Two flat sensor tails, 0.5 mm thick, end at the heel of a brace's footplate and have to be joined there to a plug-in cable, close to the ground and in the wet. The housing for that joint stands on the plate's 8 mm thick outer ear. With the connector's axis as datum, the ear's edge is 11 mm outward and 15 mm behind, an upright bracket begins 28 mm ahead, and a raised tray edge lies 19.5 mm inward, from where the tails arrive about 2 mm above the plate. The connector is a rear-mounted M8 panel socket with an M10 × 0.75 thread, a 13 mm flange and 10 mm of pins behind the panel; it points straight up, and its plug is pulled by hand. Two M3 threads in the plate wait 12 mm inward, 9.5 mm to either side. Yearly need: 120.

A small box with a cavity open below suits printing in PA12 powder, and at this number a mould wouldn't pay.

The socket sets the shape. A round tower 18 mm across with 2 mm walls leaves a 14 mm bore, which passes the 13 mm flange from below. The 2 mm roof has a 10.3 mm hole for the thread. At 18 mm high, the pins end 6 mm above the plate, which leaves room to solder the tails.

The tails enter by a duct 7 × 3 mm in the underside, on the inner side. After soldering, the cavity can be filled with potting compound, so that the joint needn't rely on a gasket near the ground.

The flange is 27 × 28 mm and 5 mm thick. It reaches inward to the two screws and stops 2 mm short of the tray. Its outer corners have the tower's 9 mm radius, and its outer end stays inside the ear's edge.

The model, in FreeCAD:

```python
"""Sensor box. The sensors' tails come in by the duct and are soldered to the socket."""

import FreeCAD as App
import Part
from FreeCAD import Vector

CLEAR = {3: 3.4, 4: 4.5, 5: 5.5, 6: 6.6}
BOX_FLANGE = (27, 28, 5)
BOX_D = 18
BOX_H = 18
BOX_WALL = 2
BOX_DUCT = (7, 3)
BOX_SCREWS = [(-12, -9.5), (-12, 9.5)]


def post(d, z0, z1, x=0, y=0):
    return Part.makeCylinder(d / 2, z1 - z0, Vector(x, y, z0))


def rim(part, z):
    return [e for e in part.Edges if abs(e.CenterOfMass.z - z) < 1e-3]


def corners(part, z, test):
    return [e for e in part.Edges if abs(e.CenterOfMass.z - z) < 1e-3 and test(e.CenterOfMass)]


length, width, t = BOX_FLANGE
flange = Part.makeBox(length, width, t, Vector(BOX_D / 2 + 0.5 - length, -width / 2, 0))
# the upright edges are the ones centred at half the thickness
flange = flange.makeFillet(3, corners(flange, t / 2, lambda c: c.x < 0))
flange = flange.makeFillet(BOX_D / 2, corners(flange, t / 2, lambda c: c.x > 0))

tower = post(BOX_D, t, BOX_H)
tower = tower.makeFillet(1, rim(tower, BOX_H))
box = flange.fuse(tower).removeSplitter()

box = box.cut(post(BOX_D - 2 * BOX_WALL, 0, BOX_H - BOX_WALL))
box = box.cut(post(10.3, 0, BOX_H))
box = box.cut(Part.makeBox(length, BOX_DUCT[0], BOX_DUCT[1], Vector(-length, -BOX_DUCT[0] / 2, 0)))
for x, y in BOX_SCREWS:
    box = box.cut(post(CLEAR[3], 0, t, x, y))

result = box.removeSplitter()
Part.show(result)
```
